- Job: a fixed anchor for the M6 screw that pushes up a motor plate and so tensions a drive belt.
- Datum: the front face of the frame's tail tube, 20 mm round, at the height of its axis. The tube is bowed to a 1,000 mm radius, hollow side toward this piece.
- The screw stands upright, 26 mm ahead of the datum. It must be adjustable from below and locked there by a nut 10 mm across flats.
- The thread must survive many adjustments.
- Load: up to 200 N downward along the screw, steady, with motor vibration.
- Nothing else comes within 27 mm of the screw's axis toward the front.
- Welded in before painting. One on each kart: 30,000 a year.

The piece is a short cantilever: 200 N at 26 mm gives 5,200 N mm at the weld. Between its small corner radii the welded edge is 21 mm wide, and at 3 mm thick its modulus is 31.5 mm³, so the stress is 165 MPa. In S355 that leaves more than a factor of two, which I want with vibration at a weld.

Three millimetres is too thin for a durable M6 thread, so the tab has an 8.7 mm hole for a steel clinch nut, pressed in after painting. The hole is masked.

The lock nut needs a washer. The clinch nut sits on top and its shank stops short of the underside, so a bare lock nut would close on an open 8.7 mm hole. An M6 nut's bearing face may be only 8.9 mm across, which leaves a rim of 0.1 mm: it would sink into the edge and work loose. So an M6 washer, 12 mm outside and 1.6 mm thick, goes between the lock nut and the tab, and bears on a rim of 1.65 mm. It is slipped onto the screw after the lock nut, before the screw goes in from below.

The outline is a flat lug, pierced and blanked in one stroke. The free end has 6 mm corners, so nothing sharp faces the mechanic's hand. The welded edge is straight: over 24 mm the tube's bow departs from it by less than 0.1 mm, which the weld fills.

The model, in OpenSCAD:

```openscad
// Jack tab. The origin is on the screw's axis, at the underside, with z up.
// The tube's front face is at x = 26, and the height of its axis is z = 1.5.

$fn = 96;

TAB_T = 3;
TAB_W = 24;
JACK_REACH = 26;
CLINCH_HOLE = 8.7;  // under the tab, an M6 washer spans it for the lock nut
BACK_R = 6;
FRONT_R = 1.5;

eps = 0.01;

reach = JACK_REACH;

module outline() {
    hull()
        for (s = [-1, 1]) {
            translate([-TAB_W / 2 + BACK_R, s * (TAB_W / 2 - BACK_R)])
                circle(r = BACK_R);
            translate([reach - FRONT_R, s * (TAB_W / 2 - FRONT_R)])
                circle(r = FRONT_R);
        }
}

module lug() {
    difference() {
        linear_extrude(height = TAB_T)
            outline();
        translate([0, 0, -eps])
            cylinder(d = CLINCH_HOLE, h = TAB_T + 2 * eps);
    }
}

lug();
```
